- The part closes one end of a ball valve's body and joins it to the pipe. Two per valve, 12,000 a year.
- Datum: the joint face on the body, X outward.
- Body: 64.5 mm long, end ring 81 to 87 mm across, counterbore 81 mm wide and 5 mm deep. A gasket in it (81.1 / 77.7 mm, 2.8 mm thick) must be crushed to 2.5 mm, and no further.
- Seat: 76.7 mm across; its back must rest at X -1.5.
- Four M10 x 95 bolts on a 70 mm square run through both caps. They should end flush with their 10 mm nuts. 15.5 kN each.
- Pipe end at X 45.75: ISO 2852 ferrule, 64 mm, groove circle 56.5 mm with R1.6, rim 2.85 mm, back 20°; bore 47.5 mm. Leave room for spanner and pipe clamp.
- 69 bar, -54 to 149 °C, ethanol and caustic.

Cut from solid, this cap would need 4.2 kg of bar for about 0.6 kg of part. So it is investment cast in 304, then turned at both ends, gasket groove included, and drilled for the bolts.

The bolts set the flange: (95 - 10 - 64.5) / 2 = 10.25 mm. It is 87 mm round with four ears of 10 mm radius, lighter than a full disc. The ears stand 1 mm back, so only the ring touches the body. All four are rounded by 1 mm, because sharp edges there can cut a hand.

A tongue 2.5 mm long and 80.9 mm across centres the cap and leaves the gasket 2.5 mm. Inside it, a 1 mm pocket puts the seat's back at X -1.5.

The 53 mm tube has a 2.75 mm wall. About 20 mm stays free between nut and ferrule.

The ears are the weak place: 15.5 kN x 6 mm on 26 x 9.25 mm is about 250 MPa. Their surface yields at the first tightening, at about four fifths of the full plastic load. That is cold. At 149 °C 304 yields at about 155 MPa, and the full plastic load falls to 1.5 x 155 MPa x 371 mm³ / 6 mm = 14.4 kN. The ears then bend a little and the bolts settle at about that load, still well above the 8.9 kN that 69 bar on 81 mm puts on each.

CAD program (CadQuery, mm):

```python
"""End cap."""

from math import cos, radians, sin, sqrt, tan
import cadquery as cq

face_to_face, bore_d = 156, 47.5
ferrule_d, ferrule_rim, ferrule_back, groove_circle, groove_r = 64, 2.85, 20, 56.5, 1.6
flange_d, flange_t, tube_d, tube_fillet = 87, 10.25, 53, 2.5
bolt_pitch, bolt_hole, ear_r, ear_flare, ear_setback, ear_round = 70, 10.5, 10, 22, 1, 1
spigot_h, spigot_play, pocket_depth = 2.5, 0.1, 1  # a tongue that traps the gasket, round a pocket for the seat
edge_break = 0.3
body_l = 64.5
chamber_d = 77
register_d = 81
bolt_r = bolt_pitch / sqrt(2)
body_x = body_l / 2
cap_l = face_to_face / 2 - body_x
ferrule_root = cap_l - ferrule_rim - (ferrule_d - tube_d) / 2 * tan(radians(ferrule_back))


def cap_flange():
    """The cast flange with its four ears, from the joint face outward."""
    tip = bolt_r + ear_r / sin(radians(ear_flare))
    root = flange_d / 3
    half = (tip - root) * tan(radians(ear_flare))
    round_x = bolt_r + ear_r * sin(radians(ear_flare))
    round_y = ear_r * cos(radians(ear_flare))
    ear = (
        cq.Workplane("YZ", origin=(ear_setback, 0, 0))
        .moveTo(root, -half)
        .lineTo(round_x, -round_y)
        .threePointArc((bolt_r + ear_r, 0), (round_x, round_y))
        .lineTo(root, half)
        .close()
        .extrude(flange_t - ear_setback)
    )
    flange = cq.Workplane("YZ", origin=(ear_setback, 0, 0)).circle(flange_d / 2).extrude(flange_t - ear_setback)
    for i in range(4):
        flange = flange.union(ear.rotate((0, 0, 0), (1, 0, 0), 90 * i))
    # the rim and all four ears are rounded, for the hands that hold the valve
    flange = flange.faces("<X or >X").edges().fillet(ear_round)
    flange = flange.union(cq.Workplane("YZ").circle(flange_d / 2).extrude(flange_t / 2))
    # the arcs where the ears meet the rim of the disc
    return (
        flange.edges("%CIRCLE")
        .filter(lambda e: abs(e.Center().x - ear_setback) < 1e-3 and abs(e.radius() - flange_d / 2) < 1e-3)
        .fillet(ear_setback / 2)
    )


spigot_r, floor = (register_d - spigot_play) / 2, pocket_depth - spigot_h
section = [
    (floor, 0),
    (cap_l, 0),
    (cap_l, ferrule_d / 2 - edge_break),
    (cap_l - edge_break, ferrule_d / 2),
    (cap_l - ferrule_rim, ferrule_d / 2),
    (ferrule_root, tube_d / 2),
    (flange_t, tube_d / 2),
    (flange_t, spigot_r),
    (-spigot_h + edge_break, spigot_r),
    (-spigot_h, spigot_r - edge_break),
    (-spigot_h, chamber_d / 2),
    (floor, chamber_d / 2),
]
turned = (
    cq.Workplane("XY")
    .polyline(section)
    .close()
    .revolve(360, (0, 0, 0), (1, 0, 0))
    .edges(cq.selectors.RadiusNthSelector(0))  # both ends of the tube
    .fillet(tube_fillet)
)
groove = (
    cq.Workplane("XY")
    .moveTo(cap_l, groove_circle / 2)
    .circle(groove_r)
    .revolve(360, (0, 0, 0), (1, 0, 0))
)
bore = cq.Workplane("YZ").circle(bore_d / 2).extrude(cap_l, both=True)
bolt_holes = cq.Workplane("YZ").polarArray(bolt_r, 0, 360, 4).circle(bolt_hole / 2).extrude(cap_l, both=True)

cap = cap_flange().faces("<X").edges().chamfer(edge_break)
cap = cap.union(turned.cut(groove)).cut(bore).cut(bolt_holes)

result = cap
```
